This link holds a robot's wrist in front and turns on a roll reducer behind. Datum: wrist axis along y, roll axis along x, forward positive.

Rear: the reducer's output, pilot 80 with twelve M3 on 74, bears at x = -232; the neighbouring housing ends at x = -234. Wires come through a 15 mm tube on the axis, whose 32 mm flange is 2 thick.

Front: the wrist, a barrel 73 across and at most 64 wide, swings ±120°. Its reducer bears inside your right side at y = -34 (spigot 47, six M3 on 53). A shaft cartridge, 28 across with a 40 mm flange and four M3 on 34, enters from the left at y = 38. Two 44 mm square motors, each 72 long, lie across at x = -102 and -156, on plates at y = -34 and 34, with belts outside them. A valve block's 36 mm port boss leaves downward at x = -107; three M4 from below hold the block, at x = -132, y = ±10 and at x = -83.5, y = 0. A tool socket M10 leaves downward at x = -198, y = -17. A rubber cable grip, 22.5 across and 10 long, sits on the roll axis at x = -207, and an M4 earth screw on the left at x = -196, z = 36.

The tool brings 150 N at x = 80. All lines stay inside as far as the valve block's ports and the tool socket; the gripper's two air hoses go on outside. Covers follow you. IP67; 2,000 a year.

The forearm is a case for two motors with a fork in front. Both sides have to be open for motors and belts, and these openings also let a sand core out. It is gravity die cast in A356.

The fork's prongs stand 68 mm apart and end in a radius of 37, like the wrist. Each has a 4 mm web across its inner side, bored 47 on the right and 28 on the left. Outside the webs lie pockets for the belts.

Behind the fork the body is about 100 mm high, enough for the 44 mm motors and the 60 mm between their plates' screws. The plates stand on cast posts. Both rims are milled at y = ±43.5 for flat covers.

At the rear a solid collar, 96 across, takes the reducer's screws. There the bending is 150 x 0.312 = 47 Nm. The wires enter through its middle.

A bore in the floor lets the valve block's ports reach outside. Its inner edge is tapered to lead an O-ring in.

The model, in CadQuery:

```python
"""Forearm."""

from math import acos, atan2, cos, degrees, hypot, pi, radians, sin, tan
import cadquery as cq

FOREARM = 320
MIDDLE = (0, 0)
WALL = 5
LEAST_R = 2
DRAFT = tan(radians(1.2))
STOCK = 2
ELBOW_FRONT = 86
COLLAR_R, COLLAR_X, FORE_BACK = 48, ELBOW_FRONT + 1 - FOREARM, -225
FORE_HIGH = 50
FORE_RIM = 43.5
PRONG_R = 37
PRONG_IN = 34
RIM_INSET = 4.5  # cover screws from the edge
FORE_EARTH = (-196, 36)
PRONG_FLOOR = 38
PITCH = {2.5: 0.45, 3: 0.5, 4: 0.7, 5: 0.8, 6: 1, 8: 1.25, 10: 1.5}
CLEAR = {2.5: 2.9, 3: 3.4, 4: 4.5, 5: 5.5, 6: 6.6, 8: 9, 10: 11}
LEAD_IN = 0.5
J5_MOUTH = 47
J5_FIXING = (6, 53, 0)  # a ring of screws: count, circle, start
J5_FLANGE = 59
J4_LONG, J4_FLANGE = 36, 80
J4_OUTPUT = (12, 74, 15)
J4_FACE = 52
J4_OUT = J4_FACE + J4_LONG - FOREARM
J5_MOTOR = (-102, 0)
J6_MOTOR = (-156, 0)
WRIST_MOUNT = 34
CARTRIDGE_D = 28
CARTRIDGE_RING = (4, 34, 0)
GRIP_X = -207
GRIP_LONG = 10
VALVE_FLOOR = WALL - FORE_HIGH - 0.6
VALVE_SEAT, TOOL_SOCKET_AT, VALVE_SCREWS = VALVE_FLOOR - WALL + 1, (-198, -17), [(-132, -10), (-132, 10), (-83.5, 0)]
VALVE_AT = (-107, 0)
VALVE_SPIGOT = 36
MARK_WIDE, MARK_DEEP, MARK_LONG = 3, 1, 5  # at zero a 3 mm key lies in both notches of a joint


def polar(r, angle, centre=MIDDLE):
    return centre[0] + r * cos(radians(angle)), centre[1] + r * sin(radians(angle))


def circle_of(count, d, start=0, centre=MIDDLE):
    return [polar(d / 2, start + 360 * k / count, centre) for k in range(count)]


def oblong(us, vs, r):
    """The circles in the corners of a rectangle, counter-clockwise."""
    (u0, u1), (v0, v1) = us, vs
    return [(u0 + r, v0 + r, r), (u1 - r, v0 + r, r), (u1 - r, v1 - r, r), (u0 + r, v1 - r, r)]


FORE_SIDE = [(FORE_BACK + 6, 6 - FORE_HIGH, 6), (-150, 30 - FORE_HIGH, 30), (0, 0, PRONG_R), (-150, FORE_HIGH - 30, 30), (FORE_BACK + 6, FORE_HIGH - 6, 6)]
FORE_MIDDLE = [(FORE_BACK + 6.5, 5.4 - FORE_HIGH, 6), (-76, 5.4 - FORE_HIGH, 6), (-63, 0, 12), (-76, FORE_HIGH - 5.4, 6), (FORE_BACK + 6.5, FORE_HIGH - 5.4, 6)]


def point(axis, level, spot):
    """The point at a level along an axis; the spot holds the other two coordinates in the order x, y, z."""
    u, v = spot
    return {"X": (level, u, v), "Y": (u, level, v), "Z": (u, v, level)}[axis]


def tangents(circles):
    """Direction of the outward normal on each straight run of a band round the circles, counter-clockwise."""
    return [atan2(b[1] - a[1], b[0] - a[0]) - acos((a[2] - b[2]) / hypot(b[0] - a[0], b[1] - a[1]))
            for a, b in zip(circles, circles[1:] + circles[:1])]


def arcs_of(circles, inset=0.0):
    """The arcs of an outline round circles (u, v, radius), each as (circle, first angle, last angle)."""
    normals, arcs = tangents(circles), []
    for k, (u, v, r) in enumerate(circles):
        before = normals[k - 1]
        turn = (normals[k] - before) % (2 * pi)
        more = max(inset + LEAST_R - r, 0) if r > LEAST_R else 0
        u, v = polar(-more / cos(turn / 2), degrees(before + turn / 2), (u, v))
        arcs.append(((u, v, r + more - inset), before, before + turn))
    return arcs


def band(circles, inset=0.0, axis="Z", level=0.0):
    """The outline of lines and arcs round circles (u, v, radius)."""
    outline = cq.Workplane({"Y": "XZ", "Z": "XY"}[axis], origin=point(axis, level, MIDDLE))
    for k, ((u, v, r), before, after) in enumerate(arcs_of(circles, inset)):
        start, middle, end = (polar(r, degrees(angle), (u, v)) for angle in (before, (before + after) / 2, after))
        outline = outline.lineTo(*start) if k else outline.moveTo(*start)
        outline = outline.threePointArc(middle, end)
    return outline.close().val()


def slab(axis, circles, *levels):
    """A solid along an axis through levels, each a coordinate or (coordinate, inset of the outline)."""
    levels = [level if isinstance(level, tuple) else (level, 0) for level in levels]
    return cq.Solid.makeLoft([band(circles, inset, axis, level) for level, inset in levels], True)


def rod(axis, spot, d, start, end, end_d=None):
    """A cylinder or cone along an axis."""
    base, way = cq.Vector(*point(axis, start, spot)), cq.Vector(*point(axis, end - start, MIDDLE))
    if end_d is None:
        return cq.Solid.makeCylinder(d / 2, abs(end - start), base, way)
    return cq.Solid.makeCone(d / 2, end_d / 2, abs(end - start), base, way)


def nearest(circles, inset, spot):
    """The point of an outline that is nearest to a spot."""
    found = []
    for (u, v, r), before, after in arcs_of(circles, inset):
        angle = atan2(spot[1] - v, spot[0] - u)
        if (angle - before) % (2 * pi) < after - before:
            found.append(polar(r, degrees(angle), (u, v)))
        gap = r - (spot[0] - u) * cos(after) - (spot[1] - v) * sin(after)
        found.append(polar(gap, degrees(after), spot))
    u, v = min(found, key=lambda at: hypot(at[0] - spot[0], at[1] - spot[1]))
    return round(u, 1), round(v, 1)


def on_rim(circles, *spots):
    """Places for cover screws, just inside an outline."""
    return [nearest(circles, RIM_INSET, spot) for spot in spots]


def lobe(circles, spot, r, reach=14):
    """A boss or notch round a screw that runs out through the outline."""
    u, v = nearest(circles, 0, spot)
    return [(*spot, r), (*polar(reach, degrees(atan2(v - spot[1], u - spot[0])), spot), r + 1)]


def place(side, level, spot=MIDDLE):
    """A frame at a spot whose z points to a side such as "+Y"; its x runs along the spot's first coordinate."""
    way = point(side[1], 1 if side[0] == "+" else -1, MIDDLE)
    return cq.Location(cq.Plane(origin=point(side[1], level, spot), xDir=point(side[1], 0, (1, 0)), normal=way))


def bored(side, top, spots, *profile):
    """What one feature takes away: a profile of (radius, level) revolved at each spot, downward from its top."""
    tool = cq.Workplane("XZ").polyline([(0, 0), *profile]).close().revolve(360, (0, 0, 0), (0, 1, 0)).val()
    return cq.Workplane().add([tool.moved(place(side, top, spot)) for spot in spots])


def pocket(side, top, floor, d, spots=(MIDDLE,)):
    r, depth = d / 2, abs(top - floor)
    return bored(side, top, spots, (r, 0), (r, -depth), (0, -depth))


def seat(side, top, floor, d, spots=(MIDDLE,)):
    """A fine bore with a lead-in."""
    r, depth = d / 2, abs(top - floor)
    return bored(side, top, spots, (r + LEAD_IN, 0), (r, -LEAD_IN), (r, -depth), (0, -depth))


def drilled(side, top, depth, d, spots=(MIDDLE,)):
    r = d / 2
    return bored(side, top, spots, (r, 0), (r, -depth), (0, -depth - r * tan(radians(20))))


def tapped(side, top, depth, d, spots=(MIDDLE,)):
    r = d / 2
    core, more = r - PITCH[d] / 2, 2 * PITCH[d]
    return bored(side, top, spots, (r, 0), (r, -depth), (core, -depth), (core, -depth - more),
                 (0, -depth - more - core * tan(radians(20))))


def mark(side, top, floor, *spots):
    """One of a joint's two zero notches."""
    return slab(side[1], [(*spot, MARK_WIDE / 2) for spot in spots], floor, top)


def forearm_skin():
    rim, back = FORE_RIM + STOCK, COLLAR_X - STOCK
    middle = cq.Workplane(obj=slab("Y", FORE_MIDDLE, -rim, rim)).intersect(
        slab("Z", oblong((-240, 0), (-PRONG_IN - 1.2, PRONG_IN + 1.2), 4), (-60, 60 * DRAFT), (0, 0), (60, 60 * DRAFT)))
    skin = (
        cq.Workplane(obj=slab("Y", FORE_SIDE, -rim, rim))
        .cut(slab("Z", oblong((-170, 60), (-PRONG_IN, PRONG_IN), 4), (-60, 0.2), (0, 1.4), (60, 0.2)))
        .union(middle)
    )
    edges = skin.edges().vals()
    roots = [cq.Vertex.makeVertex(-60, y, 24) for y in (-PRONG_IN, PRONG_IN)]
    skin = skin.newObject([min(edges, key=lambda edge: edge.distance(root)) for root in roots]).fillet(3)
    collar = (
        cq.Workplane("XY")
        .polyline([(back, 0), (back, COLLAR_R), (FORE_BACK - 3, COLLAR_R), (FORE_BACK - 0.3, COLLAR_R - 3), (FORE_BACK + 2, 42), (FORE_BACK + 2, 0)])
        .close()
        .revolve(360, (0, 0, 0), (1, 0, 0))
    )
    return skin.union(collar)


FORE_SCREWS = on_rim(FORE_SIDE, (33, 0), *[(x, side * z) for side in (-1, 1) for x, z in ((16, 28), (-18, 34), (-56, 37), (-117, 43), (-217, 45))])
WRIST_PLATE_SCREWS = [(x, z) for x in (-15, 15) for z in (-30, 30)]
WRIST_POSTS = {side: [(at[0] + x, z) for x, z in WRIST_PLATE_SCREWS] for side, at in (("-Y", J5_MOTOR), ("+Y", J6_MOTOR))}
FORE_CUTS = {
    "collar": pocket("-X", COLLAR_X - STOCK, COLLAR_X, 2 * COLLAR_R + 4),
    "seat": seat("-X", COLLAR_X, J4_OUT, J4_FLANGE),
    "tube": seat("-X", J4_OUT, J4_OUT + 2, 32),
    "grip": pocket("-X", J4_OUT + 2, GRIP_X + GRIP_LONG / 2 + 0.5, 21),
    "J4": tapped("-X", J4_OUT, 7, 3, circle_of(*J4_OUTPUT)),
    "seats": pocket("-Z", -FORE_HIGH - 1, VALVE_SEAT, 9, VALVE_SCREWS),
    "socket seat": pocket("-Z", -FORE_HIGH - 1, VALVE_SEAT, 20, [TOOL_SOCKET_AT]),
    "manifold": seat("-Z", -FORE_HIGH - 0.7, VALVE_FLOOR + 0.5, VALVE_SPIGOT, [VALVE_AT]),
    "valve": drilled("-Z", -FORE_HIGH - 1, WALL + 2, CLEAR[4], VALVE_SCREWS),
    "socket": tapped("-Z", -FORE_HIGH - 1, 13, 10, [TOOL_SOCKET_AT]),
    "J5 zero": mark("-Z", -PRONG_R - 1, MARK_DEEP - PRONG_R, (0, PRONG_IN - 1), (0, PRONG_IN + MARK_LONG - 1)),
}
for side, sign, bore, ring in (("-Y", -1, J5_MOUTH, J5_FIXING), ("+Y", 1, CARTRIDGE_D, CARTRIDGE_RING)):
    FORE_CUTS |= {
        side + " rim": slab("Y", [(u, v, r - 4) for u, v, r in FORE_SIDE], (sign * FORE_RIM, -6), (sign * (COLLAR_R + 1), -6)),
        side + " floor": pocket(side, sign * FORE_RIM, sign * PRONG_FLOOR, J5_FLANGE + 0.5),
        side + " bore": seat(side, sign * PRONG_FLOOR, sign * (PRONG_IN - 2), bore),
        side + " ring": tapped(side, PRONG_FLOOR, 6.5, 3, circle_of(*ring)) if sign > 0 else drilled(side, -PRONG_FLOOR, 6, CLEAR[3], circle_of(*ring)),
        side + " posts": pocket(side, sign * (WRIST_MOUNT + STOCK), sign * WRIST_MOUNT, 10, WRIST_POSTS[side]),
        side + " plate": tapped(side, sign * WRIST_MOUNT, 6, 3, WRIST_POSTS[side]),
        side + " cover": tapped(side, sign * FORE_RIM, 6.5, 3, FORE_SCREWS),
    }
FORE_CUTS["fork"] = slab("Z", oblong((-39, 60), (10 - PRONG_IN, PRONG_IN - 10), 1), (-44, -10), (44, -10))
FORE_CUTS["J4 zero"] = mark("+Z", COLLAR_R + 1, COLLAR_R - MARK_DEEP, (COLLAR_X - 1, 0), (COLLAR_X + MARK_LONG - 2, 0))
FORE_CUTS["earth post"] = pocket("+Y", WRIST_MOUNT + STOCK, WRIST_MOUNT, 12, [FORE_EARTH])
FORE_CUTS["earth"] = tapped("+Y", WRIST_MOUNT, 10.5, 4, [FORE_EARTH])


def forearm_room():
    """The sand core: motor room and the belt pockets in both prongs."""
    room = (
        cq.Workplane(obj=slab("Y", FORE_SIDE, (-60, 4), (60, 4)))
        .cut(cq.Workplane(origin=(-11, 0, 0)).box(122, 2 * PRONG_FLOOR, 120))
        .union(slab("Y", FORE_MIDDLE, (WALL - PRONG_IN, WALL), (PRONG_IN - WALL, WALL)))
        .cut(rod("Y", MIDDLE, J5_FLANGE - 2, -PRONG_FLOOR - 1, PRONG_FLOOR + 1))
        .union(rod("Y", MIDDLE, J5_MOUTH - 2 * STOCK, -FORE_RIM, 8 - PRONG_IN))
    )
    for sign, side in ((-1, "-Y"), (1, "+Y")):
        for spot in FORE_SCREWS:
            room = room.cut(slab("Y", lobe(FORE_SIDE, spot, 3.8), sign * 32, sign * 61))
        for spot in WRIST_POSTS[side]:
            room = room.cut(slab("Y", lobe(FORE_SIDE, spot, 4.2, 20), sign * 25, sign * (WRIST_MOUNT - 1)))
            room = room.cut(rod("Y", spot, 7.5, sign * 30, sign * (WRIST_MOUNT + 1)))
    return (
        room.cut(rod("Z", TOOL_SOCKET_AT, 20, -FORE_HIGH, VALVE_SEAT + 8, 15))
        .cut(slab("Y", lobe(FORE_SIDE, FORE_EARTH, 5.5), 25, WRIST_MOUNT - 1))
        .cut(rod("Y", FORE_EARTH, 10, 30, WRIST_MOUNT + 1))
        .cut(rod("X", MIDDLE, 31, FORE_BACK, GRIP_X + GRIP_LONG / 2, 29))
        .union(rod("X", MIDDLE, 16, COLLAR_X - 20, GRIP_X + GRIP_LONG))
        .union(rod("Z", VALVE_AT, VALVE_SPIGOT + 3, VALVE_FLOOR + 0.5, VALVE_FLOOR - 1.5, VALVE_SPIGOT - 1))  # leads the manifold's O-ring in
    )


forearm = forearm_skin().cut(forearm_room())
for cut in FORE_CUTS.values():
    forearm = forearm.cut(cut)

result = forearm
```
